Design the piece that holds down a battery in a ground robot. The battery weighs 1.2 kg, is 94 mm wide and 65 mm high as it lies, and rests on a 3 mm foam pad that should be squeezed by 1 mm. Beside it, level with the pad's underside, are four holes for M3 screws: 61 mm to either side of the battery's middle, in pairs 24 mm apart. Jolts of 3 g lift it with up to 35 N. Batteries are changed in the field from above with one hex key. The robot has two batteries, so two pieces a year.

All four screws go in from above, so a hat-shaped strap over the battery is the obvious form: four bends in one strip of 2 mm 5052, laser-cut and folded. This alloy takes the 2 mm inside radius without cracking.

The height sets the squeeze. Battery and pad together are 68 mm high, a packing under the roof adds 2 mm, and the hat is 69 mm inside, so the foam gives 68 + 2 - 69 = 1 mm once the feet are down. Inside it is 96 mm wide, 1 mm clear of the battery on each side, so it drops on easily and still keeps the battery in place.

The packing keeps the battery off the bends. In a plain hat, 67 mm high inside, the roof's 2 mm inside bends reach 1 mm in over the battery. Its square edges meet them 2 - √(2² - 1²) = 0.27 mm below the roof, so the foam is squeezed by 1.27 mm and the strap bears on those two edges alone. A hat 98 mm wide inside would clear them only while the battery stands in the middle. So a packing of the same 2 mm sheet, 90 × 40 mm, is glued under the flat of the roof. The battery's edges then lie 2 mm below the roof, clear of the bends wherever the battery stands in its side play. The glue only holds the packing while the strap is off; screwed down, the strap presses it on the battery.

The strap is 40 mm wide, which gives the 24 mm screw pairs 8 mm to the edge, and the feet are 18 mm long. A 35 N jolt at mid-span puts 35 × 96 / 4 / 26.7 = 31 MPa in the roof. The foam's own push adds to that and depends on its grade.

The model, in build123d, with the hat and its glued packing drawn as one solid:

```python
"""Battery clamp. A hat section in side view, with a packing glued under its roof; it presses the battery into its pad."""

import math
from build123d import *

LEFT, RIGHT = SIDES = (-1, 1)
CLEAR = {3: 3.4, 4: 4.5, 5: 5.5, 6: 6.6}  # ISO 273 clearance holes
SKIN_T = 2
BEND_R = 2
BATTERY_W = 65
BATTERY_H = 94
BATTERY_PAD_T = 3
CLAMP_W, CLAMP_FOOT, CLAMP_PLAY, CLAMP_SQUEEZE, CLAMP_PITCH = 40, 18, 1, 1, 24
PACKING_L = 90  # of the same sheet; it keeps the battery's edges below the roof's bends
CLAMP_SPAN, CLAMP_H = BATTERY_H + 2 * CLAMP_PLAY, BATTERY_W + BATTERY_PAD_T + SKIN_T - CLAMP_SQUEEZE
CLAMP_SCREW = CLAMP_SPAN / 2 + SKIN_T + 11


def polar(radius, angle, x=0.0, y=0.0):
    return x + radius * math.cos(math.radians(angle)), y + radius * math.sin(math.radians(angle))


def facing(origin, way):
    """A place whose z points along way."""
    return Location(Plane(origin=origin, z_dir=way))


CLAMP_HOLES = [(end * CLAMP_SCREW, way * CLAMP_PITCH / 2) for end in SIDES for way in SIDES]


def edge_place(x, y, angle, z=0.0):
    return facing((x, y, z), (*polar(1, angle), 0))


inner, outer = CLAMP_SPAN / 2, CLAMP_SPAN / 2 + SKIN_T
with BuildPart() as clamp:
    with BuildSketch() as section:
        with BuildLine():
            Polyline((0, CLAMP_H), (inner, CLAMP_H), (inner, 0), (outer + CLAMP_FOOT, 0), (outer + CLAMP_FOOT, SKIN_T), (outer, SKIN_T),
                     (outer, CLAMP_H + SKIN_T), (0, CLAMP_H + SKIN_T), close=True)
        make_face()
        for corner, radius in (((inner, CLAMP_H), BEND_R), ((outer, SKIN_T), BEND_R), ((inner, 0), BEND_R + SKIN_T), ((outer, CLAMP_H + SKIN_T), BEND_R + SKIN_T)):
            fillet(section.vertices().sort_by_distance((*corner, 0))[0], radius)
        mirror(about=Plane.YZ)
    extrude(amount=CLAMP_W / 2, both=True)
    with Locations(*(edge_place(x, SKIN_T, 90, z) for x, z in CLAMP_HOLES)):
        Hole(CLEAR[3] / 2, 2 * SKIN_T)
    with Locations((0, CLAMP_H - SKIN_T / 2, 0)):  # the packing, cut separately and glued in after folding
        Box(PACKING_L, SKIN_T, CLAMP_W)

result = clamp.part
```
